- Cross wall in the tilting head of an induction cooker, between the coil's space and the rear space.
- Datum: drum axis; u right, v up.
- Shell inside: radius 171.8 on top, straight sides to v = -75, then cheeks of radius 138.8 curving in. Below them, belly walls at u = ±125.5 and a floor at v = -209.
- A bearing housing passes through on the axis: nose 70 across, four M5 screws on a 92 circle at 45°.
- A 4 mm steel cradle, welded to the wall's front, carries the housing: it has the screws' threads and a 70.2 hole that locates the nose.
- Two 12 mm sensors pass at (70.4, 70.4) and (-59.7, 59.7).
- Five M12 sockets need 16.2 holes: at radius 140, at 119°, 132° and 145°; at (-136, -52) and (-95, -180).
- One cable grommet, 10 mm hole, at (-142, -104).
- A 120 mm fan in the belly blows past the coil; its air leaves to the rear.
- The coil, about 20 N, hangs from it on brackets.
- Damp, warm; 500 yearly.

All openings lie in one plane, so this is a flat laser-cut blank in 304 stainless, 1.5 mm thick, which welds to a stainless shell. The outline follows the shell with 0.05 mm to spare, close enough for a weld without filler gaps.

The wall reaches down into the belly to v = -205, 4 mm above the floor. If it stopped at the cheeks, the fan's air would slip under it and bypass the coil. Instead the air leaves by four 80 mm vents on a 236 mm circle, three below the axis and one on top. Together they open 20,100 mm², about twice the fan's free area, so the wall hardly throttles it. Webs of 10 mm remain between the lower vents.

The housing's nose gets a 70.6 mm hole and its screws 5.5 mm holes, so the wall doesn't locate the spindle. The sensors pass through 13 mm holes.

CAD program (CadQuery, mm):

```python
"""Bulkhead."""

import math
import cadquery as cq


def polar(r, angle):
    return r * math.cos(math.radians(angle)), r * math.sin(math.radians(angle))


def ring_of(r, count, first=0):
    return [polar(r, first + 360 * k / count) for k in range(count)]


SHEET = 1.5
SKIN = 1.2
CLEAR = {3: 3.4, 4: 4.5, 5: 5.5, 6: 6.6}
HEAD_R, CHEEK_V, CHEEK_R, CHEEK_ANGLE = 173, -75, 140, 48
CHIN_U = HEAD_R - CHEEK_R + polar(CHEEK_R, CHEEK_ANGLE)[0]
CHIN_V = CHEEK_V - polar(CHEEK_R, CHEEK_ANGLE)[1]
BULKHEAD_V = -205
BULKHEAD_VENT = 80
BULKHEAD_VENTS = [polar(118, a) for a in (90, 225, 270, 315)]
GROMMET_AT = (-142, -104)
GROMMET_HOLE = 10
HEAD_SOCKETS = {**{name: polar(140, 119 + 13 * k) for k, name in enumerate(("pot", "turning", "limiter"))}, "spin": (-136, -52)}
FAN_SOCKET = (-95, -180)
SOCKET_HOLE = 16.2
POT_R = 150
POT_T = 2
HOUSING_PCD = 92
NOSE_D = 70
EYE_AT = polar(99.5, 45)
EYE_D = 12
PROBE_ANGLE = 33
TIP_D = 6
TIP_DEPTH, TIP_R = polar(POT_R + POT_T + TIP_D / 2, PROBE_ANGLE)
PROBE_AT = polar(TIP_R, 135)


def head_outline(inset=0, bottom=CHIN_V):
    """The head's section: round on top, with straight sides and cheeks that curve in to the chin."""
    r, cheek_r = HEAD_R - inset, CHEEK_R - inset
    angle = math.degrees(math.asin((CHEEK_V - bottom) / cheek_r))
    (mid_u, mid_v), (end_u, _) = [polar(cheek_r, a) for a in (angle / 2, angle)]
    mid_u, mid_v = HEAD_R - CHEEK_R + mid_u, CHEEK_V - mid_v
    end_u = HEAD_R - CHEEK_R + end_u
    return (
        cq.Workplane("XY")
        .moveTo(r, 0)
        .threePointArc((0, r), (-r, 0))
        .lineTo(-r, CHEEK_V)
        .threePointArc((-mid_u, mid_v), (-end_u, bottom))
        .lineTo(end_u, bottom)
        .threePointArc((mid_u, mid_v), (r, CHEEK_V))
        .close()
    )


neck = (
    cq.Workplane("XY")
    .box(2 * (CHIN_U - 2), -BULKHEAD_V, SHEET, centered=(True, False, False))
    .translate((0, BULKHEAD_V, 0))
)

plate = (
    head_outline(SKIN + 0.05)
    .extrude(SHEET)
    .union(neck)
    .faces(">Z")
    .workplane(origin=(0, 0, 0))
    .pushPoints([(0, 0)])
    .hole(NOSE_D + 0.6)
    .pushPoints(ring_of(HOUSING_PCD / 2, 4, 45))
    .hole(CLEAR[5])
    .pushPoints([EYE_AT, PROBE_AT])
    .hole(EYE_D + 1)
    .pushPoints(BULKHEAD_VENTS)
    .hole(BULKHEAD_VENT)
    .pushPoints([*HEAD_SOCKETS.values(), FAN_SOCKET])
    .hole(SOCKET_HOLE)
    .pushPoints([GROMMET_AT])
    .hole(GROMMET_HOLE)
)

result = plate
```
